On the lock side of an indoor cabinet's inset door, this part gives the door something to close and lock against, and it is fixed to the inner face of a 1.5 mm stainless 304 side wall. From that face, the door's front and the floor: the door runs from 77 to 707 high, its 1.5 mm flange ends 20 back and 7.5 from the wall, and presses a 6 × 3 mm foam strip of 10 kPa down to 2.2 mm with about 9 N; the lock's cam turns in at height 398 with its front 23.75 back and its tip 11.5 from the wall. It also carries an M8 proximity switch at height 670 and two M4 buffers for a slammed door at 140 and 645, all 18.5 from the wall, while the lintel's rebate starts 27.5 from the wall; we build 40 cabinets a year, each with one.

One flange has to serve seal, cam, switch and buffers, so the part is a plain angle as long as the door is high, 630 mm. It is laser-cut and folded from stainless 304, the wall's own material, then welded on and passivated.

The door's flange and the squeezed foam put the front face 20 + 2.2 = 22.2 mm back. Sheet of 1.5 mm then ends at 23.7, which leaves the cam 0.05 mm of play behind it. The seal's push is small: 10 kPa × 1.5 × 630 mm = 9 N.

The face reaches 26.5 mm from the wall. That gives the cam 15 mm of overlap and stays 1 mm clear of the lintel's rebate. The other leg runs 22 mm back along the wall for the welds.

The switch has an 8.3 mm hole, so its two nuts can set its distance to the door. The buffers' screws have 4.5 mm holes.

CAD program (CadQuery, mm):

```python
"""Door strike.

The origin is on the wall's inner face, 22.2 behind the door's front and 77 over the floor;
x runs away from the wall, y to the back and z up. The constants give x from the cabinet's
middle and heights from the floor.
"""

import cadquery as cq

SHEET = 1.5
BODY_X = 226
WALL_X = BODY_X - SHEET
DOOR_LOW = 77
DOOR_TOP = 707
STRIKE_X = -198
DOOR_SWITCH = (-206, 670)
ANGLE_LEG = 22
DOOR_BUFFERS = [(DOOR_SWITCH[0], z) for z in (140, 645)]
SWITCH_D = 8
CLEAR = {3: 3.4, 4: 4.5, 5: 5.5, 6: 6.6, 8: 9, 16: 17.5}

strike = (
    cq.Workplane("XY")
    .moveTo(0, ANGLE_LEG)
    .lineTo(0, 2 * SHEET)
    .tangentArcPoint((2 * SHEET, 0), relative=False)
    .lineTo(WALL_X + STRIKE_X, 0)
    .lineTo(WALL_X + STRIKE_X, SHEET)
    .lineTo(2 * SHEET, SHEET)
    .tangentArcPoint((SHEET, 2 * SHEET), relative=False)
    .lineTo(SHEET, ANGLE_LEG)
    .close()
    .extrude(DOOR_TOP - DOOR_LOW)
)
strike = (
    strike.copyWorkplane(cq.Workplane("XZ"))
    .pushPoints([(WALL_X + DOOR_SWITCH[0], DOOR_SWITCH[1] - DOOR_LOW)])
    .hole(SWITCH_D + 0.3, SHEET)
    .pushPoints([(WALL_X + x, z - DOOR_LOW) for x, z in DOOR_BUFFERS])
    .hole(CLEAR[4], SHEET)
)

result = strike
```
